One of these houses the gears of each disc brush, so 8,000 a year. Datum: the brush shaft's axis, with z = 0 on top of the 4 mm mounting plate.
- The 12 mm shaft runs in a 28 × 8 bearing at z −11 to −3, above a 22 × 7 seal from z −18.5.
- Gear pins, 4 × 30: at (−44.16, −6.49) with foot at z 6.5 and shim at 18; at (−27.39, 5.82) with foot at z 1 and shim at 7.
- Wheels reach 21.7 mm round the shaft and 16.6 mm round the second pin.
- Lid at z 27: M4 at (0, ±28) and (−58, ±28), 4 mm dowels at (−29, ±28).
- Plate: 46 mm hole on the axis; M4 from above at x −14.5 and −43.5, y ±30.6.
- A 30 mm coupling sleeve below rises to z −21.

The bearing sees 550 N in a knock. Motor heat must leave through the boss, which a water jet hits. Grease is topped up from below.

Heat, bearing seats and 8,000 pieces a year all suit die-cast A380. The seats, pin holes and lid face are machined in one set-up after casting, because gears need true centres.

The tub is an oblong with a room 22.6 mm in radius at the floor, which clears the largest wheel by about 1 mm. The lid screws get 9.6 mm columns, cored from below so that they don't become thick lumps.

The boss, 44 mm across, runs down through the plate to z −25.5. Its skirt, 38 mm in bore, shrouds the coupling and leaves room for the raised sleeve. Cored rings leave walls of about 3 mm round seal and bearing. The bearing seat is 28.01 mm, so the outer ring slides in. Pins and dowels go into 3.97 mm holes and hold by their press fit. An M3 screw at 18.8 mm from the axis shuts the grease way.

The part in CadQuery (millimetres):

```python
"""Gear case.

The solid's origin is the brief's datum. Heights named _Z, and the tops of the cored rings, are from the panel that the brush cleans: less 131, they are the brief's z.
"""

import math
import cadquery as cq

SIDES = (-1, 1)  # toward -y, toward +y
BRUSH_X = 150  # each brush shaft from the middle of the cleaning head, between its two brushes
TOWER_X = 91  # each motor from the middle
CARRIER_Z, CARRIER_T = 127, 4
FOOT_Z = CARRIER_Z + CARRIER_T  # top of the mounting plate, on which the case stands
STAGES = [(0.6, 12, 42), (0.8, 12, 40), (1, 14, 42)]  # module, pinion, wheel
SECOND_ANGLE = 168  # from the brush shaft to the second gear
PIN_D = 4
SHIM_T = 0.5
FIRST_Z = 149.5
FIRST_PIN_Z = 137.5
SECOND_Z = 138.5
SECOND_PIN_Z = 132
CASE_L, CASE_R, CASE_ROOM_R, CASE_FLOOR, ROOM_CORNER = 56, 26.8, 22.6, 3, 0.8
LID_Z = 158
OUT_DRAFT, IN_DRAFT = 1, 2
COLUMN_D, COLUMN_Y, SCREW_XS, DOWEL_X = 9.6, 28, (0, -58), -29
LID_SCREW_D = 4
FOOT_XS, FOOT_Y, FOOT_D, FOOT_T = (-14.5, -43.5), 30.6, 10, 4
COLUMN_CORE_D, COLUMN_CORE_Z, PIN_BOSS_D = 5, 143, 9.6  # columns are cored out from below
PRESS_D = 3.97
BORE_CHAMFER = 0.3
SEAT_CHAMFER = 0.5
NECK_D, SKIRT_Z, SKIRT_D, SKIRT_TOP_Z, THROAT_D = 44, 105.5, 38, 110.5, 17  # the bearing boss shrouds the coupling
NECK_GROOVES = [(28.4, 117), (33.8, 126)]  # inner diameter and top of the cored rings round seal and bearing
GREASE_AT, GREASE_COLUMN_D, GREASE_CORE_D, GREASE_CORE_Z = (18.8, 0), 6.4, 3.8, 123  # the screw under the boss shuts a grease way that opens below the output wheel
GREASE_SCREW_D, GREASE_PITCH, GREASE_THREAD_L = 3, 0.5, 8
SEAL_Z = 112.5
SEAL_D = 22
LOWER_BEARING_Z = 120
SEAT_D = 28.01  # H7 in case and lid: both outer rings float


def polar(r, angle, centre=(0, 0)):
    return centre[0] + r * math.cos(math.radians(angle)), centre[1] + r * math.sin(math.radians(angle))


def slope(angle):
    return math.tan(math.radians(angle))


def heading(a, b):
    return math.degrees(math.atan2(b[1] - a[1], b[0] - a[0]))


CENTRES = [m * (pinion + wheel) / 2 for m, pinion, wheel in STAGES]
MOTOR_AT = (TOWER_X - BRUSH_X, 0)
SECOND_AT = polar(CENTRES[2], SECOND_ANGLE)
SPAN = math.dist(SECOND_AT, MOTOR_AT)
FIRST_AT = polar(CENTRES[1], heading(SECOND_AT, MOTOR_AT) + math.degrees(math.acos((SPAN**2 + CENTRES[1] ** 2 - CENTRES[0] ** 2) / (2 * SPAN * CENTRES[1]))), SECOND_AT)
LID_SCREWS = [(x, s * COLUMN_Y) for x in SCREW_XS for s in SIDES]
DOWELS = [(DOWEL_X, s * COLUMN_Y) for s in SIDES]
FEET = [(x, s * FOOT_Y) for x in FOOT_XS for s in SIDES]
GEAR_PINS = [(FIRST_AT, FIRST_Z - SHIM_T, FIRST_PIN_Z), (SECOND_AT, SECOND_Z - SHIM_T, SECOND_PIN_Z)]  # place, top of its boss, foot of the pin


def turned(points, base=0):
    """A round piece, from the (radius, height) points of its half section."""
    return cq.Workplane("XZ").polyline([(r, z - base) for r, z in points]).close().revolve(360, (0, 0, 0), (0, 1, 0))


def peg(d, start, end, draft, at=(0, 0)):
    """A drafted round, d across at height start, that narrows toward height end."""
    h = abs(end - start)
    return cq.Solid.makeCone(d / 2, d / 2 - h * slope(draft), h, cq.Vector(*at, start), cq.Vector(0, 0, math.copysign(1, end - start)))


def tub(r, start, end, draft, corner=0):
    """The case's oblong, 2 r wide at height start, that narrows toward height end and is rounded there."""
    end_r = r - abs(end - start) * slope(draft)
    solid = (
        cq.Workplane("XY", origin=(-CASE_L / 2, 0, start))
        .slot2D(CASE_L + 2 * r, 2 * r)
        .workplane(offset=end - start)
        .slot2D(CASE_L + 2 * end_r, 2 * end_r)
        .loft(ruled=True)
    )
    if corner:
        solid = solid.faces("<Z" if end < start else ">Z").edges().fillet(corner)
    return solid


RIM_H = LID_Z - FOOT_Z
RIM_ROOM_R = CASE_ROOM_R + (RIM_H - CASE_FLOOR) * slope(IN_DRAFT)


def case_blank(stock=0):
    """The gear case without its machined holes; with stock on the faces that are milled. z = 0 is under its feet."""
    top, skirt = RIM_H + stock, SKIRT_Z - FOOT_Z
    (seal_d, seal_top), (bearing_d, bearing_top) = NECK_GROOVES
    grooves = [(SKIRT_D / 2, bearing_top), (bearing_d / 2 + 0.3, bearing_top), (bearing_d / 2, seal_top), (seal_d / 2 + 0.2, seal_top), (seal_d / 2, SKIRT_TOP_Z)]
    shroud = turned([(0, SKIRT_Z), (SKIRT_D / 2 + 0.5, SKIRT_Z), *grooves, (THROAT_D / 2 + 0.1, SKIRT_TOP_Z), (THROAT_D / 2, SEAL_Z + stock), (0, SEAL_Z + stock)], FOOT_Z)
    shroud = shroud.cut(peg(GREASE_COLUMN_D + 0.8, 0, skirt, OUT_DRAFT, GREASE_AT))

    feet = (
        cq.Workplane("XY")
        .pushPoints([(x, y - math.copysign(3, y)) for x, y in FEET])
        .slot2D(6 + FOOT_D, FOOT_D, 90)
        .extrude(FOOT_T, taper=3)
    )
    case = tub(CASE_R, 0, top, OUT_DRAFT).union(feet)
    case = case.cut(tub(RIM_ROOM_R + stock * slope(IN_DRAFT), top, CASE_FLOOR, IN_DRAFT, ROOM_CORNER))
    for at in LID_SCREWS + DOWELS:
        case = case.union(peg(COLUMN_D, 0, top, OUT_DRAFT, at))
        case = case.cut(peg(COLUMN_CORE_D + 0.6, 0, COLUMN_CORE_Z - FOOT_Z, IN_DRAFT, at))
    for at, boss_z, pin_z in GEAR_PINS:
        case = case.union(peg(PIN_BOSS_D, 1, boss_z - FOOT_Z + stock, IN_DRAFT, at))
        case = case.cut(peg(COLUMN_CORE_D + 0.4, 0, pin_z - FOOT_Z, IN_DRAFT, at))
    case = case.union(peg(NECK_D + 0.8, 0, skirt, OUT_DRAFT)).cut(shroud)
    case = case.cut(peg(GREASE_CORE_D, CASE_FLOOR, GREASE_CORE_Z - FOOT_Z, IN_DRAFT, GREASE_AT))
    for at in FEET:
        case = case.cut(peg(4.8, FOOT_T, 0, IN_DRAFT, at))
    return case


floor = FOOT_Z + CASE_FLOOR
seats = [(0, SEAL_Z), (SEAL_D / 2, SEAL_Z), (SEAL_D / 2, LOWER_BEARING_Z - SEAT_CHAMFER), (SEAL_D / 2 + SEAT_CHAMFER, LOWER_BEARING_Z)]
seats += [(SEAT_D / 2, LOWER_BEARING_Z), (SEAT_D / 2, floor - SEAT_CHAMFER), (SEAT_D / 2 + SEAT_CHAMFER, floor), (0, floor)]
case = case_blank().cut(turned(seats, FOOT_Z))

for points, top, d in [(LID_SCREWS, LID_Z, LID_SCREW_D), (DOWELS, LID_Z, PRESS_D)] + [([at], z, PRESS_D) for at, z, _ in GEAR_PINS]:
    case = (
        case.copyWorkplane(cq.Workplane("XY", origin=(0, 0, top - FOOT_Z)))
        .pushPoints(points)
        .cskHole(d, PIN_D + 2 * BORE_CHAMFER, 90, depth=top - FOOT_Z)
    )

grease_foot = cq.Workplane("XY", origin=(*GREASE_AT, SKIRT_Z - FOOT_Z))
case = case.cut(grease_foot.circle(GREASE_SCREW_D / 2).extrude(GREASE_THREAD_L))
case = case.cut(grease_foot.circle((GREASE_SCREW_D - GREASE_PITCH) / 2).extrude(GREASE_CORE_Z - SKIRT_Z, combine=False))

result = case
```
